This is the bottom half of a small antenna tracker's base, and the part that stands on the tripod. Origin: pan axis at the foot; x forward, z up; mm.

- Upper housing: joins at z = 30. Outline 45 wide, round end of radius 22.5 about the origin, flat front at x = 43.5. M3 threads 10 deep at (-6, ±18.5) and (29.3, ±19.5); 2.5 dowels standing 2.5 down at (36.5, ±19).
- Front panel: two M3 screws at y = ±18.6, z = 3.6, entering 5.6. Its pilot, 31.2 wide, enters the open front above z = 18.
- Tripod: 1/4-20 screw at the origin, 5.5 long; ISO 1222 pin at x = -14.
- Contents: a board 30 wide down to z 1.8 at x 34 to 37.5, its lead's plug to 2.8 from x 26, its XT30 battery plug to 1.3 from x 37.5 forward, posts and sockets beside that to 2.8, motor and wires to 4.5 from x 3, beside the tripod screw, and a controller board of radius 18.8 at z 20; nothing else below 10.5.
- Tipping moment 1 N m; outdoors, showers must drain; 400 a year.

The tripod thread wants a thick floor and the contents want a deep one, so the floor drops in steps. It lies at z = 9.5 round the rear, where 6.5 mm of thread and its 8.5 mm core hole leave 1 mm closed above. An end mill finishes that hole flat, as a drill's point would go 1.5 deeper and break through. From x = 2 it falls to 4, except for a boss of 5 mm radius that keeps metal round the thread. From x = 23 it falls to 0.9, which clears the board by 0.9 and the battery plug by 0.4. The panel can drop by 0.15 in its screw holes and the board by 0.1 in its own, which still leaves 0.15 under the plug. A floor at 1.2 would clear the plug by only 0.1, and the plug could land on it before the shell closes. A 2 mm hole would be too small to drain this step, as surface tension can hold some 13 mm of water above such a hole, far over the board's lower edge. So the hole is 6 mm. That lets a shower out but can still hold back some 2 mm: surface tension carries 5 mm of water there, less about 2 for the drop that hangs below and 0.9 for the floor. The board's edge is only 0.9 above the floor, so I ask the board's designer to have its lowest 5 mm lacquered too, solder joints included.

I mill it from 6061 and anodise it; 400 a year doesn't repay a casting tool. The inside corners of the room are 5.2 mm in radius, for a 10 mm cutter.

The housing screws come from below. Their heads sit in edge notches 3.2 high, so a 3 mm M3 head stays off the tripod plate, and a 35 mm screw enters the housing by 8.2. The dowel holes are 2.52, a sliding fit. The outer foot edge has a 1 mm chamfer.

CAD program (build123d, mm):

```python
"""Lower shell."""

import math
from build123d import *

BASE_R, BASE_FRONT = 22.5, 43.5
SPLIT_Z = 30
DECK_Z = 52
FOOT_CHAMFER = 1
EDGE = 0.4  # broken edges and lead-ins
SHELL_SCREWS = [(x, s * y) for x, y in ((-6, 18.5), (29.3, 19.5)) for s in (-1, 1)]
NOTCH_W, NOTCH_H, NOTCH_FLARE = 6, 3.2, 35
WEEP_X, WEEP_D = 39.5, 6  # drains the floor's lowest step; surface tension would close a 2 mm hole
TRIPOD_D = 6.35
TRIPOD_DEPTH = 6.5
TRIPOD_CORE, TRIPOD_DRILLED = 5.1, 8.5
TRIPOD_PIN_X, TRIPOD_PIN_D, TRIPOD_PIN_DEPTH = -14, 5, 5.5  # seat for the anti-twist pin of a video tripod, ISO 1222
ROOM_R, MOUTH_Y, ROOM_TAPER, ROOM_FILLET, SCREW_BOSS_R = 19.5, 15.7, (20, 26), 5.2, 3.3
STEP_X, STEP_Z, PIT_X, PIT_Z, TRIPOD_BOSS_R = 2, 4, 23, 0.9, 5  # from each x on the floor drops to that z
ROOM_END = BASE_FRONT + 8  # the rooms' outlines run out past the open end
FLOOR_Z = 9.5
SHELL_DOWELS = [(36.5, s * 19) for s in (-1, 1)]
DOWEL_L = 6
DOWEL_SET = 3.5
DOWEL_SLIP = 2.52
PANEL_SCREWS = [(s * 18.6, DECK_Z / 2 + t * 22.4) for s in (-1, 1) for t in (-1, 1)]
PITCH = {2: 0.4, 2.5: 0.45, 3: 0.5}
CORE = {2: 1.6, 2.5: 2.05, 3: 2.5}
CLEAR = {2: 2.2, 2.5: 2.7, 3: 3.3}
PANEL_TAP = 7
FROM_BELOW, FROM_FRONT = (180, 0, 0), (0, 90, 0)


def polar(r, angle):
    return r * math.cos(math.radians(angle)), r * math.sin(math.radians(angle))


def turned(*profile):
    """A solid of revolution about z through (radius, z) points."""
    return Solid.revolve(Face(Wire.make_polygon([(r, 0, z) for r, z in profile])), 360, Axis.Z)


def drilled(d, depth, lead=0.0):
    """A blind hole from z = 0 downward, with its drill point and a lead-in."""
    mouth = [(d / 2 + lead, 0), (d / 2, -lead)] if lead else [(d / 2, 0)]
    return turned((0, 0), *mouth, (d / 2, -depth), (0, -depth - 0.3 * d))


def tap_drill_depth(d, depth):
    return depth + 2 * PITCH[d]


def tapped(d, depth):
    """A blind metric thread from z = 0 downward, over its core hole."""
    core, end = CORE[d] / 2, tap_drill_depth(d, depth)
    return turned((0, 0), (d / 2, 0), (d / 2, -depth), (core, -depth), (core, -end), (0, -end - 0.6 * core))


def seat(d, depth, lead=EDGE):
    """A flat-bottomed bore from z = 0 downward, with a lead-in."""
    return turned((0, 0), (d / 2 + lead, 0), (d / 2, -lead), (d / 2, -depth), (0, -depth))


def corners_near(sketch, *spots):
    return [sketch.vertices().sort_by_distance((*spot, 0))[0] for spot in spots]


def edges_at(part, z):
    return part.edges().filter_by(lambda e: abs(e.bounding_box().min.Z - z) < 1e-3 and abs(e.bounding_box().max.Z - z) < 1e-3)


def base_outline():
    with BuildSketch() as s:
        with BuildLine():
            Polyline((0, -BASE_R), (BASE_FRONT, -BASE_R), (BASE_FRONT, BASE_R), (0, BASE_R))
            CenterArc((0, 0), BASE_R, 90, 180)
        make_face()
    return s.sketch


def room_outline(gap=0.0, front=ROOM_END):
    """The room in housing and shell, open toward the panel."""
    r, mouth, (taper_from, taper_to) = ROOM_R - gap, MOUTH_Y - gap, ROOM_TAPER
    boss, blend = Vector(SHELL_SCREWS[1]), ROOM_FILLET - gap
    inner, apart = ROOM_R - ROOM_FILLET, SCREW_BOSS_R + ROOM_FILLET  # the blends' centres: from the wall's middle, and from the screw
    angle = math.degrees(math.atan2(boss.Y, boss.X) + math.acos((inner ** 2 + boss.length ** 2 - apart ** 2) / (2 * inner * boss.length)))
    centres = [Vector(polar(inner, angle)), Vector(boss.X + math.sqrt(apart ** 2 - (boss.Y - inner) ** 2), inner)]
    rear, fore = (c + (boss - c) * blend / apart for c in centres)
    with BuildSketch() as s:
        with BuildLine():
            RadiusArc((-r, 0), polar(r, angle), r)
            RadiusArc(polar(r, angle), rear, blend)
            RadiusArc(rear, fore, -SCREW_BOSS_R - gap)
            RadiusArc(fore, (centres[1].X, r), blend)
            Polyline((centres[1].X, r), (taper_from - gap / 3, r), (taper_to - gap / 3, mouth), (front, mouth), (front, 0))
            mirror(about=Plane.XZ)
        make_face()
        fillet(corners_near(s, *[(x, k * y) for x, y in ((taper_from, r), (taper_to, mouth)) for k in (-1, 1)]), blend)
    return s.sketch


def floor_outline(x):
    """The part of the room that lies beyond x."""
    with BuildSketch() as s:
        add(room_outline())
        with Locations((x, 0)):
            Rectangle(4 * BASE_R, 4 * BASE_R, align=(Align.MAX, Align.CENTER), mode=Mode.SUBTRACT)
        fillet(s.vertices().group_by(Axis.X)[0], ROOM_FILLET)
    return s.sketch


def step_outline():
    """Room for the leads' bends, round the boss of the tripod thread."""
    with BuildSketch() as s:
        add(floor_outline(STEP_X))
        Circle(TRIPOD_BOSS_R, mode=Mode.SUBTRACT)
        fillet(corners_near(s, (STEP_X, -TRIPOD_BOSS_R), (STEP_X, TRIPOD_BOSS_R)), ROOM_FILLET)
    return s.sketch


def pit_outline():
    """Room for the panel board's foot and the power lead's plug."""
    return rounded((PIT_X + ROOM_END) / 2, 0, ROOM_END - PIT_X, 2 * MOUTH_Y, ROOM_FILLET)


def notch_outline(x, y):
    """The notch in the floor's edge that takes a shell screw's head; in the round end it flares to the rear."""
    out = y + math.copysign(NOTCH_W, y)
    with BuildSketch() as s:
        if x < 0:
            Polygon((x, y), (x, out), (x - NOTCH_W * math.tan(math.radians(NOTCH_FLARE)), out), align=None)
            offset(amount=NOTCH_W / 2)
        else:
            with Locations((x, (y + out) / 2)):
                SlotCenterToCenter(NOTCH_W, NOTCH_W, rotation=90)
    return s.sketch


def rounded(u, v, w, h, r):
    with BuildSketch() as s:
        with Locations((u, v)):
            RectangleRounded(w, h, r)
    return s.sketch


with BuildPart() as shell:
    extrude(base_outline(), SPLIT_Z, dir=(0, 0, 1))
    chamfer(edges_at(shell, 0).filter_by(lambda e: e.center().X < BASE_FRONT - 1), FOOT_CHAMFER)
    extrude(Plane.XY.offset(FLOOR_Z) * room_outline(), SPLIT_Z, dir=(0, 0, 1), mode=Mode.SUBTRACT)
    for outline, z in ((step_outline(), STEP_Z), (pit_outline(), PIT_Z)):
        extrude(Plane.XY.offset(z) * outline, FLOOR_Z - z, dir=(0, 0, 1), mode=Mode.SUBTRACT)
    with Locations((WEEP_X, 0)):
        Hole(WEEP_D / 2, STEP_Z)
    for spot in SHELL_SCREWS:
        extrude(notch_outline(*spot), NOTCH_H, dir=(0, 0, 1), mode=Mode.SUBTRACT)
    with Locations(*SHELL_SCREWS):
        Hole(CLEAR[3] / 2, SPLIT_Z)
    with Locations(*[(*p, SPLIT_Z) for p in SHELL_DOWELS]):
        add(drilled(DOWEL_SLIP, DOWEL_L - DOWEL_SET + 1.2, 0.3), mode=Mode.SUBTRACT)
    add(seat(TRIPOD_D, TRIPOD_DEPTH), rotation=FROM_BELOW, mode=Mode.SUBTRACT)
    Cylinder(TRIPOD_CORE / 2, 2 * TRIPOD_DRILLED, mode=Mode.SUBTRACT)
    with Locations((TRIPOD_PIN_X, 0)):
        add(drilled(TRIPOD_PIN_D, TRIPOD_PIN_DEPTH, EDGE), rotation=FROM_BELOW, mode=Mode.SUBTRACT)
    with Locations(*[(BASE_FRONT, u, v) for u, v in PANEL_SCREWS if v < SPLIT_Z]):
        add(tapped(3, PANEL_TAP), rotation=FROM_FRONT, mode=Mode.SUBTRACT)

result = shell.part
```
